- Fixes a ball screw lengthwise in a slide module and carries one end of its cover.
- Datum: x from the base's motor end, y from the centre plane, z from the underside.
- Base: channel 30 mm wide, floor at z 15; M4 threads at x 29.5 and 62.5, y ±10, 3 kN each; 4 mm dowels at the same x, y 0, standing up to z 20.
- Bearing pair: 22 mm outside, x 37 to 51, axis at z 42. Outer rings are 17.4 mm inside, inner rings 12.5 mm outside.
- A retainer presses the outer rings toward the motor with 4 kN: spigot 2 mm long, four M3 screws on a 22 mm square.
- A turning lock nut ends at x 34.
- Cover seat at z 60.5, M2.5 screw at x 40.
- The carriage passes at z 26; the rail starts at x 68.25.
- Worst thrust: 1,700 N toward the motor.
- Needed: 1,500 a year.

Thrust acts 27 mm above the floor and tips the block with 46 N m. A long sole answers that. It runs from x 24.5 to 67.5, 10 mm thick, and the row of screws away from the motor takes 46 / (2 × 0.0375) = 0.6 kN each.

The block is milled from 6061-T6, and the bearing seat is bored from the finished sole and dowel holes. Those holes are reamed to 4.02 mm and slip over the dowels. The block is 29.6 mm wide, clear of the channel's walls, so the dowels alone square it.

The upright is 17.4 mm thick. Its 22 mm H7 seat ends at a shoulder with an 18 mm hole, which touches only the outer ring. Clamp and thrust together shear the 2 mm shoulder at 5,700 / (π × 22 × 2) = 41 MPa. The seat is 15.4 mm deep, so the retainer's flange stays 0.6 mm off the block and its spigot does the clamping.

CAD program (CadQuery, mm):

```python
"""Bearing block. x = 0 is the upright's face toward the motor, 35 from the base's motor end; at its true height."""

import cadquery as cq

AXIS_Z = 42
EDGE = 0.5  # broken edges and lead-ins
CORNER_R = 1
TAP_DRILL = {2.5: 2.05, 3: 2.5, 4: 3.3}
CLEAR = {2.5: 2.9, 3: 3.4, 4: 4.5}
CBORE = {2.5: 5, 3: 6, 4: 8}
CHANNEL_W = 30
FLOOR_Z = 15
COVER_TOP = 62
COVER_T = 1.5
COVER_UNDER = COVER_TOP - COVER_T
COVER_SCREW_X = (40, 328.5)
COVER_THREAD, COVER_DRILL = 4.4, 5.2
RUN_GAP = 1  # between the carriage and the sole
PAD_Z = 26
JOURNAL_D = 8
FIXED = (JOURNAL_D, 22, 7, 12.5, 17.4)  # 708A
SOLE_TOP = PAD_Z - RUN_GAP  # the carriage passes over it
SOLE_PITCH, SOLE_END, SOLE_CBORE = 20, 5, 5.5  # screws across the channel, and from a sole's end
BLOCK_ROWS = (29.5, 62.5)
SOLE_T = SOLE_TOP - FLOOR_Z
SOLE_X = (BLOCK_ROWS[0] - SOLE_END, BLOCK_ROWS[1] + SOLE_END)
BLOCK_X, SHOULDER_T, SPIGOT_L = 35, 2, 2
NIP = 0.6  # under the retainer's flange, so that its spigot clamps outer rings of any width tolerance
BLOCK_T = SHOULDER_T + 2 * FIXED[2] + SPIGOT_L - NIP
BLOCK_W = CHANNEL_W - 0.4  # clear of the channel's walls: two dowels square the block to the rail and back up its screws
SHOULDER_D = 18  # bears on the outer rings only
DOWEL_DEPTH = 6
DOWEL_SLIP_D = 4.02  # the block's holes are reamed to slip over both dowels
DOWEL_DRILL, DOWEL_RUN = 3.8, 1  # pilot hole beyond the reamed length
RETAINER_SQUARE = 22
RETAINER_THREAD, RETAINER_DRILL = 7, 8.5


def square(side, u=0, v=0):
    """The four corners of a hole square about (u, v)."""
    return [(u + a * side / 2, v + b * side / 2) for a, b in ((-1, -1), (1, -1), (1, 1), (-1, 1))]


RETAINER_HOLES = square(RETAINER_SQUARE)
BLOCK_SCREWS = [(x - BLOCK_X, s * SOLE_PITCH / 2) for x in BLOCK_ROWS for s in (-1, 1)]
DOWELS = [(x - BLOCK_X, 0) for x in BLOCK_ROWS]


def tapped(body, points, m, thread, drill):
    """Cut blind tapped holes at points on the body's workplane."""
    return body.pushPoints(points).hole(TAP_DRILL[m], drill).pushPoints(points).hole(m, thread)


sole = (
    cq.Workplane("XY", origin=(SOLE_X[0] - BLOCK_X, 0, FLOOR_Z))
    .box(SOLE_X[1] - SOLE_X[0], BLOCK_W, SOLE_T, centered=(False, True, False))
    .edges("|Z")
    .fillet(CORNER_R)
)
upright = cq.Workplane("XY", origin=(0, 0, SOLE_TOP)).box(
    BLOCK_T, BLOCK_W, COVER_UNDER - SOLE_TOP, centered=(False, True, False)
)
block = sole.union(upright).faces("<Z or >Z").edges().chamfer(EDGE)

# H7 seat of the 708A pair
block = (
    block.copyWorkplane(cq.Workplane("YZ", origin=(BLOCK_T, 0, AXIS_Z)))
    .pushPoints([(0, 0)])
    .hole(SHOULDER_D, BLOCK_T)
    .pushPoints([(0, 0)])
    .cskHole(FIXED[1], FIXED[1] + 2 * EDGE, 90, BLOCK_T - SHOULDER_T)
)
block = tapped(block, RETAINER_HOLES, 3, RETAINER_THREAD, RETAINER_DRILL)

block = (
    block.copyWorkplane(cq.Workplane("XY", origin=(0, 0, SOLE_TOP)))
    .pushPoints(BLOCK_SCREWS)
    .cboreHole(CLEAR[4], CBORE[4], SOLE_CBORE, SOLE_T)
)

# reamed dowel holes, from below
block = (
    block.copyWorkplane(cq.Workplane(cq.Plane((0, 0, FLOOR_Z), (1, 0, 0), (0, 0, -1))))
    .pushPoints(DOWELS)
    .hole(DOWEL_DRILL, DOWEL_DEPTH + DOWEL_RUN)
    .pushPoints(DOWELS)
    .cskHole(DOWEL_SLIP_D, DOWEL_SLIP_D + 2 * EDGE, 90, DOWEL_DEPTH)
)

block = block.copyWorkplane(cq.Workplane("XY", origin=(0, 0, COVER_UNDER)))
block = tapped(block, [(COVER_SCREW_X[0] - BLOCK_X, 0)], 2.5, COVER_THREAD, COVER_DRILL)

result = block
```
